- Holds the shaft of a small mill's BT30 spindle unit and bolts it to the slide. 300 a year.
- Distances run back from the body's front face.
- Slide: seat 60 ±0.02 mm below the axis; M12 threads at 30 and 190, 55 either side.
- Front bearings, 75 outside, lie at 5 to 57 and take thrust both ways. A cap holds them by six M5 screws on a 100 circle. A 65 nut turns behind them, to 71.
- Rear bearings, 62 outside, at 205 to 233, must slide as the shaft warms. The shaft enters from the front with all bearings on.
- Rear face at 250: a cap on four M5, 76 circle; a belt case on four M10, 44 either side and 38 above and below the axis. The case's notch, 134 wide and 65 high above the axis, covers the last 20.
- Loads: 1,500 N sideways, 50 ahead; 12 kN forward on the front cap.
- Coolant and chips.

The two bearing seats must share one axis at a fixed height, so one piece carries both. It is sand cast in grey iron with a cored bore, then milled, bored and ground; 300 a year pays for the pattern.

The side load puts 1,500 x 269 / 188 = 2,150 N on the front pair. Its 75 mm seat ends at a shoulder, which takes rearward thrust. The shoulder is bored 69, so the rear bearings pass through and the 65 nut turns clear. Between the seats the bore is 76, which leaves only short lengths to grind. A 12 mm cone leads the rear bearings into a 62.01 seat, loose enough to slide.

The slide screws stand in 20 mm wells, on feet 26 thick. The body is 132 wide, which would leave 1 mm outside each well. Raised bands, 140 across, make that 5 mm. Towards the bore 7 mm or more remains.

The part in CadQuery (millimetres):

```python
"""Body. Z runs back from the front face along the shaft's axis, and Y is up."""

from math import cos, radians, sin, tan
import cadquery as cq

PITCH = {4: 0.7, 5: 0.8, 6: 1, 8: 1.25, 10: 1.5, 12: 1.75}
BODY_L, BODY_W, BODY_BASE, BODY_TOP, BODY_BEVEL = 250, 132, 60, 64, 13
PAD_W, PAD_L, PAD_SLOPE, PAD_Z = 140, 40, 10, (30, 190)
MOUNT_SPAN, BODY_FOOT = 110, 26
FRONT_BEARING, REAR_BEARING = (45, 75, 16), (35, 62, 14)  # 7009 and 7007
X_FRONT = 5
SPACER_L = 20
X_SHOULDER = X_FRONT + 2 * FRONT_BEARING[2] + SPACER_L
SHOULDER_D, SHOULDER_END, REAR_SEAT, CORE_D = 69, 70, 200, 76
REAR_SEAT_D, REAR_LEAD = REAR_BEARING[1] + 0.01, 12  # the rear pair slides in its seat, and a cone leads it in
CAP_CIRCLE = 100
REAR_CIRCLE = 76


def tapped(places, z, way, d, depth):
    """Tapped holes from z, rearward (way 1) or forward (way -1), each drilled on to its core depth."""
    pitch = PITCH[d]
    core_d = round(d - pitch + 0.01, 1)
    thread = cq.Workplane("XY", origin=(0, 0, z)).pushPoints(places).circle(d / 2).extrude(way * depth)
    core = cq.Workplane("XY", origin=(0, 0, z)).pushPoints(places).circle(core_d / 2).extrude(way * (depth + 2.5 * pitch))
    return thread.union(core)


def circle(d, count):
    return [(d / 2 * cos(a), d / 2 * sin(a)) for a in (radians(360 * k / count) for k in range(count))]


def bevelled(width, low, high, bevel):
    """A rectangle with its upper corners cut off."""
    x = width / 2
    return [(-x, low), (x, low), (x, high - bevel), (x - bevel, high), (bevel - x, high), (-x, high - bevel)]


BODY_BOLTS = [(side * MOUNT_SPAN / 2, z) for side in (-1, 1) for z in PAD_Z]


def body_outside():
    """The body before it is bored."""
    body = cq.Workplane("XY").polyline(bevelled(BODY_W, -BODY_BASE, BODY_TOP, BODY_BEVEL)).close().extrude(BODY_L)
    rise = BODY_BEVEL + (PAD_W - BODY_W) / 2
    outer, inner = PAD_W / 2, PAD_W / 2 - rise
    narrow = PAD_L / 2
    wide = narrow + rise * tan(radians(PAD_SLOPE))
    for side in (-1, 1):
        for z in PAD_Z:
            pad = (
                cq.Workplane("XZ", origin=(0, BODY_TOP, 0))
                .polyline([(side * inner, z - wide), (side * outer, z - narrow),
                           (side * outer, z + narrow), (side * inner, z + wide)])
                .close()
                .extrude(BODY_TOP + BODY_BASE)
            )
            body = body.union(pad)
    # the inner corners between the pads and the body's sides and bevels
    x = BODY_W / 2 + 1
    corners = cq.selectors.BoxSelector((-x, 1 - BODY_BASE, 1), (x, BODY_TOP - 1, BODY_L - 1))
    return body.edges("not |Z").edges(corners).fillet(2)


BODY_BORE = [(FRONT_BEARING[1] + 1.15, 0), (FRONT_BEARING[1], 1), (FRONT_BEARING[1], X_SHOULDER), (SHOULDER_D, X_SHOULDER), (SHOULDER_D, SHOULDER_END),
             (CORE_D, SHOULDER_END), (CORE_D, REAR_SEAT - REAR_LEAD), (REAR_SEAT_D, REAR_SEAT), (REAR_SEAT_D, BODY_L)]

bore = (
    cq.Workplane("XZ")
    .polyline([(d / 2, z) for d, z in BODY_BORE] + [(0, BODY_L), (0, 0)])
    .close()
    .revolve(360, (0, 0, 0), (0, 1, 0))
)
wells = (
    cq.Workplane("XZ", origin=(0, BODY_TOP, 0))
    .pushPoints(BODY_BOLTS)
    .circle(20 / 2)
    .extrude(BODY_TOP + BODY_BASE - BODY_FOOT)
)
mount = (
    cq.Workplane("XZ", origin=(0, -BODY_BASE, 0))
    .pushPoints(BODY_BOLTS)
    .circle(13 / 2)
    .extrude(-(BODY_FOOT + 1))
)
front_taps = tapped(circle(CAP_CIRCLE, 6), 0, 1, 5, 12)
rear_taps = tapped(circle(REAR_CIRCLE, 4), BODY_L, -1, 5, 12)
case_taps = tapped([(-44, 38), (44, 38), (-44, -38), (44, -38)], BODY_L, -1, 10, 23)

result = (
    body_outside()
    .cut(bore)
    .cut(wells)
    .cut(mount)
    .cut(front_taps)
    .cut(rear_taps)
    .cut(case_taps)
)
```
